This middle shell of a folding camera quadcopter joins arms, battery and boards in dry use; 200,000 are needed yearly. In mm from the ground under its middle, y forward: front arms (bore 6.2, knuckle radius 8.2, z 24–32, detent springs on 2 mm pegs) turn at (±22, 34) from 34° ahead of crosswise through 118° rearward, and take 22 N at 57 mm out; rear arms turn at (±16.5, −36) under z 15.6, where a bottom shell closes with screws there and at (±9.2, 39.5); a top shell, 125 × 54, closes at z 32.2 with screws from below at (0, −45.6) and in the front pivots, where its 3.5 mm bosses reach down to z 28.2. From the tail a battery 22.8 wide, z 16.6–29.3, with a 1.1 mm key rib on its top at x 4.5 up to z 30.7, slides forward to y 2 and latches sideways near y −46, while a circuit board sits at z 24.5 on screws at (±8.7, 33) and (0, 16.2), camera trunnions of 4 mm turn at y 53.5, z 13.5, and the nose holds a grille and two lamps. Each rear motor's two 0.6 mm leads run under the floor and rise to the board near (±12.7, 6).

The shell needs many vertical posts and walls, so I mould it in ABS with one straight pull. A 1 mm floor at z 15.6 carries the battery, and a 1 mm shelf at z 22.8 carries the front arms. Walls 1.2 mm thick form the tunnel between them.

The 6 mm front posts are hollow for a screw. If an open arm bears on the nose wall 8.6 mm from its pivot, the post takes 22 × (57 − 8.6) / 8.6 = 124 N. Loaded 5.5 mm above the shelf, it sees about 36 MPa as a cantilever; the top shell's boss and screw also support it.

A bridge ties the tunnel walls together over the battery's mouth. The space beneath it and the two latch windows open through the floor, so the mould needs no sliding cores. Floor ribs form a funnel that centres the battery's nose. The rear posts hang from the floor, and their stepped ends enter the bottom shell.

The model, in build123d:

```python
"""Body frame. The middle shell: hips, battery tunnel, board bay, hinge shelf and nose."""

import math
from build123d import *

wall = 1.1
plate = 1.0
draft, rib_draft = 1.0, 0.5  # degrees
play = 0.2  # between mouldings that move
body_screw = dict(d=1.7, length=6, head=3.2, high=1.4, pilot=1.35, clear=1.9, boss=3.5)
arm_screw = dict(d=1.4, length=5, head=2.7, high=1.15, pilot=1.1, clear=1.6, boss=3.1)
front_pivot, front_reach, front_angle, front_fold = (22, 34), 57, 34, 118  # folded, the pod lies at the hull
rear_pivot = (16.5, -36)
front_arm_z, rear_arm_z = 26.5, 9.9  # the arms pass each other when folded
knuckle_r = 8.2
post_d = 6
land_d, land_h = 12, 0.15  # thrust face of the shell over a knuckle
sleeve_end = [(-34.8, 7.3), (-31.8, 4.8)]  # clipped corner, measured from the rotor
sleeve_h = 5.5
sleeve_depth = 2.5
motor_lead_d = 0.6  # 28 AWG
belly_z = rear_arm_z - sleeve_depth - play - plate
floor_z = rear_arm_z + sleeve_h + play
shelf_z = front_arm_z - sleeve_depth - play - plate
rim_z = front_arm_z + sleeve_h + play
canopy_rim = [(11.8, 62.5), (24, 52.5), (27, 27), (19.8, 16.5), (18.4, -18), (18, -46), (15, -58.3), (11.3, -61), (0, -62.5)]
hull_w, chin_w, hull_wall = 15.4, 13.8, 1.2  # half widths
hull_back, waist_y, wall_front, chin_y, hull_front, shelf_back = -50, 21, 29, 33, 44.5, 10
hip = [(hull_w, -21), (23, -27.7), (22.3, -59), (11, -61)]
hip_r = (4, 7.5)  # its front and rear corner
bridge_y, bridge_l, bridge_screw = -46.25, 5.5, (0, -45.6)  # over the battery's mouth
floor_windows = [(0, 24.5, 25, 11), (0, 11.5, 11, 5), (0, 33.5, 10, 4.5)]  # under the flight board; under the battery the floor is open only below the bridge
guide_y, guide_h = (1, -9, -16), 1.6  # floor ribs that lead the battery's nose to the pins: front end, throat and mouth of their funnel
lead_clip, clip_d, clip_h = (9.6, -10), 1.6, 3  # two pegs under the floor pinch each rear motor's leads
lead_hole, lead_hole_size = (10.7, 6.6), (6.2, 6.4)
belly_screw = (9.2, 39.5)  # inside the front feet
post_seat_z = 28.2  # where the top cover's bosses stand in the front posts
grille_w = 18
grille_z = 24.8
lamp_along = 0.7
lamp_z = 29.1
lamp_w = 6
finger_h = 2.8
finger_pegs, peg_d, stake_d, stake_h = [(14.4, 15.5), (18.4, 15.5)], 2, 2.9, 0.4
camera_at = (0, 53.5, 13.5)
trunnion_d, trunnion_x, cheek_x, cheek_t, cheek_l, lug_l = 4, 11.8, 9, 1.2, 8, 4
pack_at = (0, 2, 25.3)
pack_w = 11.4
lid_h = 4
key_x = 4.5
barb_y = -50
barb_l = 3
flight_z = 24.5
flight_screws = [(8.7, 33), (-8.7, 33), (0, 16.2)]
UP = (Align.CENTER, Align.CENTER, Align.MIN)
CUT = Mode.SUBTRACT


def tan(degrees):
    return math.tan(math.radians(degrees))


def polar(r, degrees):
    return r * math.cos(math.radians(degrees)), r * math.sin(math.radians(degrees))


def level(z):
    return Plane.XY.offset(z)


def both(points):
    """The points and their images on the left side."""
    return [(side * x, y) for x, y in points for side in (1, -1)]


def beside(half, side):
    """An anticlockwise outline on the right side, or its image on the left."""
    return shape([(side * x, y) for x, y in half[::side]])


def whole(half):
    """A closed outline from its right half, which runs from front to back."""
    return [*half[::-1], *[(-x, y) for x, y in half if x]]


def inset(points, by):
    """An anticlockwise outline moved inward."""
    moved = []
    for a, b, c in zip([points[-1], *points], points, [*points[1:], points[0]]):
        p, q = (Vector(b) - Vector(a)).normalized(), (Vector(c) - Vector(b)).normalized()
        step = Vector(-p.Y - q.Y, p.X + q.X) * (by / (1 + p.dot(q)))
        moved.append((b[0] + step.X, b[1] + step.Y))
    return moved


def shape(points):
    with BuildSketch() as sketch:
        Polygon(*points, align=None)
    return sketch.sketch


def oblong(x, y, w, l, r=0):
    with BuildSketch() as sketch:
        with Locations((x, y)):
            RectangleRounded(w, l, r) if r else Rectangle(w, l)
    return sketch.sketch


def hip_plan(front):
    """The floor's outline: the front points, then the hips with their round corners."""
    with BuildSketch() as sketch:
        Polygon(*whole([*front, *hip[1:]]), align=None)
        for corner, r in zip(hip[1:], hip_r):
            fillet(sketch.vertices().filter_by_position(Axis.Y, corner[1] - 0.1, corner[1] + 0.1), r)
    return sketch.sketch


def drafted(sketch, start, end, taper=draft):
    """The sketch drawn from one height to another, up or down; it narrows on its way."""
    solids = [Solid.extrude_taper(f if f.normal_at().Z > 0 else -f, (0, 0, abs(end - start)), taper) for f in sketch.faces()]
    return [(s if end > start else s.mirror(Plane.XY)).moved(Pos(0, 0, start)) for s in solids]


def bosses(spots, d, start, end, taper=rib_draft, mode=Mode.ADD):
    """Round bosses or cored holes, d across where they start."""
    high = abs(end - start)
    with Locations(*[Location((x, y, start), (0 if end > start else 180, 0, 0)) for x, y in spots]):
        if taper:
            Cone(d / 2, d / 2 - high * tan(taper), high, align=UP, mode=mode)
        else:
            Cylinder(d / 2, high, align=UP, mode=mode)


def holes(spots, d, start, end):
    bosses(spots, d, start, end, 0, CUT)


def on_arm(pivot, angle, x, y):
    """Where a point of a right arm lies in the body's plan."""
    c, s = polar(1, angle)
    return pivot[0] + x * c - y * s, pivot[1] + x * s + y * c


def arm_edge(pivot, reach, angle, side, along, gap=0.05):
    """A point beside the sleeve's flank, along mm from the pivot."""
    corner_x, corner_y = sleeve_end[0]
    return on_arm(pivot, angle, along, side * (knuckle_r + gap + (corner_y - knuckle_r) * along / (reach + corner_x)))


front_nose = front_angle + 180 - front_fold / 2
front_pegs = [on_arm(front_pivot, front_nose, x, -y) for x, y in finger_pegs]
lamp_corner = Vector(canopy_rim[1]) - Vector(canopy_rim[0])
lamp_at = Vector(canopy_rim[0]) + lamp_corner * lamp_along
lamp_angle = math.degrees(math.atan2(lamp_corner.X, -lamp_corner.Y))
roof_z = pack_at[2] + lid_h + play


def staked_pegs(spots, z):
    """Pegs for a detent finger, as they are after hot staking: swollen to fill its holes, and headed."""
    bosses(spots, peg_d, z, z + finger_h, 0)
    bosses(spots, stake_d, z + finger_h, z + finger_h + stake_h, 0)


hull = [(chin_w, hull_front), (chin_w, chin_y), (hull_w, waist_y)]
shelf = [*canopy_rim[:3], (hull_w - wall, shelf_back)]
front_open = (front_pivot, front_reach, front_angle, 1)
nose = [*canopy_rim[:2], arm_edge(*front_open, 8.6), arm_edge(*front_open, 2), arm_edge(*front_open, 2, 2 * hull_wall)]
lamp_places = [Location((side * lamp_at.X, lamp_at.Y, 0), (0, 0, side * (lamp_angle - 90))) for side in (1, -1)]


def hull_room(less):
    """The plan of the battery tunnel and the board bay, open at the tail."""
    return shape(inset(whole([*hull, (hull_w, hull_back - 10)]), less))


def under_bridge(half_width, top):
    """The room under the bridge, which the lower half of the mould forms through the floor."""
    with BuildPart() as part:
        for z in (floor_z, top):
            with BuildSketch(level(z)):
                with Locations((0, bridge_y)):
                    Rectangle(2 * (half_width + (rim_z - z) * tan(rib_draft)), bridge_l + 2 * (rim_z - z) * tan(3))
        loft(ruled=True)
    return part.part


def latch_windows():
    """In the tunnel's walls, for the battery's barbs; the lower half of the mould forms them through the floor."""
    length = barb_l + 1
    return [solid for x, y in both([(hull_w - 0.5, pack_at[1] + barb_y - 0.2 + length / 2)]) for solid in drafted(oblong(x, y, 2.2, length), floor_z, pack_at[2] + 0.4, rib_draft)]


floor_top, shelf_top, inside = floor_z + plate, shelf_z + plate, hull_w - hull_wall
cam_y, cam_z = camera_at[1:]
with BuildPart() as part:
    # Floor with the hips, and the walls on it
    add(drafted(hip_plan([(hull_w, shelf_back), hip[0]]), floor_z, floor_top))
    chamfer(part.faces().sort_by(Axis.Z)[-1].edges().filter_by(lambda e: e.center().Y < hip[0][1]), 0.3)
    add(drafted(shape(whole([*hull, (hull_w, hull_back)])), floor_z, rim_z, rib_draft))
    # Chin, hinge shelf and nose; the walls beside the hinges stop the arms
    extrude(Pos(0, shelf_back + hull_front / 2, floor_z) * oblong(0, 0, 4 * hull_w, hull_front), amount=shelf_z - floor_z, mode=CUT)
    add(drafted(shape(inset(whole([*hull, (hull_w, shelf_back - wall)]), (shelf_z - floor_z) * tan(rib_draft))), shelf_z, floor_z, rib_draft))
    add(drafted(oblong(0, hull_front, 4 * hull_w, 2 * (hull_front - wall_front)), rim_z, shelf_top, rib_draft), mode=CUT)
    add(drafted(shape(whole(shelf)), shelf_z, shelf_top, rib_draft))
    add(drafted(shape(inset(whole(nose), plate * tan(rib_draft))), shelf_top, rim_z, rib_draft))
    add(drafted(shape(inset(whole([*nose[:3], arm_edge(*front_open, -4)]), hull_wall - 0.07)), rim_z, shelf_top, rib_draft), mode=CUT)
    add(drafted(hull_room(hull_wall - 0.13), rim_z, floor_top, rib_draft), mode=CUT)
    # Bridge over the battery's mouth: its lintel frames the lid and its key; windows catch the latches
    add(under_bridge(inside + 0.5, rim_z))
    add(under_bridge(inside, rim_z - plate), mode=CUT)
    lintel_y = bridge_y - bridge_l / 2 + wall / 2
    add(drafted(oblong(0, lintel_y, 2 * inside + 1, wall) - oblong(key_x, lintel_y, wall + 1.2, 2 * wall), rim_z - plate, roof_z, rib_draft))
    for x, y in both([((pack_w + play + inside + 0.4) / 2, lintel_y)]):
        add(drafted(oblong(x, y, inside + 0.4 - pack_w - play, wall - 0.04), roof_z, roof_z - 2, rib_draft))
    add(latch_windows(), mode=CUT)
    with Locations((0, bridge_y + bridge_l / 2 + 0.5, floor_top - 0.6)):
        Box(2 * pack_w + 1, 3, 1, rotation=(20, 0, 0), align=(Align.CENTER, Align.MIN, Align.MIN), mode=CUT)  # ramp out of the opening under the bridge
    holes([bridge_screw], body_screw["clear"], rim_z - plate, rim_z)
    # Funnel that centres the battery's nose within 0.15, and the clips for the rear motors' leads
    front, throat, mouth = guide_y
    guide = [(pack_w, front), (pack_w, throat), (inside + 0.3, mouth), (inside + 0.3, throat), (pack_w + wall, throat), (pack_w + wall, front)]
    for side in (1, -1):
        add(drafted(beside(guide, side), floor_top, floor_top + guide_h, rib_draft))
    bosses(both([(lead_clip[0] + way * (clip_d / 2 + motor_lead_d), lead_clip[1]) for way in (1, -1)]), clip_d, floor_z, floor_z - clip_h)
    # Battery stop with its buttresses, windows, lead holes, and posts for the flight board with a rib under the rear one
    add(drafted(oblong(0, pack_at[1] + 0.1 + wall / 2, 13, wall), floor_top, flight_z, rib_draft))
    for x, y in both([(4.5, pack_at[1] + 3)]):
        add(drafted(oblong(x, y, wall + 0.1, 5), floor_top, flight_z - 3, rib_draft))
    for window in floor_windows:
        add(drafted(oblong(*window, 1.5), floor_top, floor_z, 3), mode=CUT)
    for x, y in both([lead_hole]):
        add(drafted(oblong(x, y, *lead_hole_size, 1), floor_top, floor_z, 3), mode=CUT)
    add(drafted(oblong(*flight_screws[-1], 2 * inside + 1, wall), floor_top, floor_top + 2.5, rib_draft))
    bosses(flight_screws, arm_screw["boss"] + 0.2, floor_top, flight_z)
    holes(flight_screws, arm_screw["pilot"], flight_z, flight_z - 5)
    # Hinge posts, the rear knuckles' thrust faces and detent pegs
    bosses(both([front_pivot]), post_d + 0.05, shelf_top, rim_z - 0.7)
    bosses(both([front_pivot]), post_d - 0.1, rim_z - 0.7, rim_z - 0.3, 20)
    bosses(both([rear_pivot]), land_d, floor_z, floor_z - land_h, 45)
    bosses(both([front_pivot]), body_screw["boss"] + 0.12, rim_z, post_seat_z, mode=CUT)
    bosses(both([front_pivot]), body_screw["head"] + 0.5, shelf_z, post_seat_z - 1.2, mode=CUT)
    holes(both([front_pivot]), body_screw["clear"], shelf_z, rim_z)
    staked_pegs(both(front_pegs), shelf_top)
    bosses(both([rear_pivot]), post_d + 0.02, floor_z, belly_z + plate + 0.4)
    bosses(both([rear_pivot]), post_d - 0.13, belly_z + plate + 0.4, belly_z + plate, 30)
    bosses(both([belly_screw]), body_screw["boss"] + 0.2, floor_z, belly_z + plate)
    bosses(both([rear_pivot]), body_screw["boss"], belly_z + plate, belly_z, 3)
    bosses(both([rear_pivot, belly_screw]), body_screw["pilot"] + 0.05, belly_z, belly_z + plate + 6, mode=CUT)
    # Upper cheeks of the camera, with the stops for its level position
    for side in (1, -1):
        add(drafted(oblong(side * (cheek_x + cheek_t / 2), cam_y, cheek_t + 0.1, cheek_l), shelf_z, cam_z, rib_draft))
        add(drafted(oblong(side * (cheek_x + 1.8), cam_y + lug_l - 0.7, 2.4, 1.2), shelf_z, cam_z + wall + 0.05, rib_draft))
    with Locations(camera_at):
        Cylinder(trunnion_d / 2 + 0.1, 2 * trunnion_x, rotation=(0, 90, 0), mode=CUT)
    # Notches for the grille and the lamp lenses; ribs behind the grille
    add(drafted(oblong(0, canopy_rim[0][1], grille_w + 0.3, 4), rim_z, grille_z, rib_draft), mode=CUT)
    for side in (1, -1):
        add(drafted(oblong(side * (grille_w / 2 - 1), canopy_rim[0][1] - hull_wall - wall - 1.2, wall, 2), shelf_top, rim_z - 2, rib_draft))
    for place in lamp_places:
        add(drafted(place * oblong(0, 0, lamp_w + 0.25, 4), rim_z, 2 * lamp_z - rim_z, rib_draft), mode=CUT)

result = part.part
```
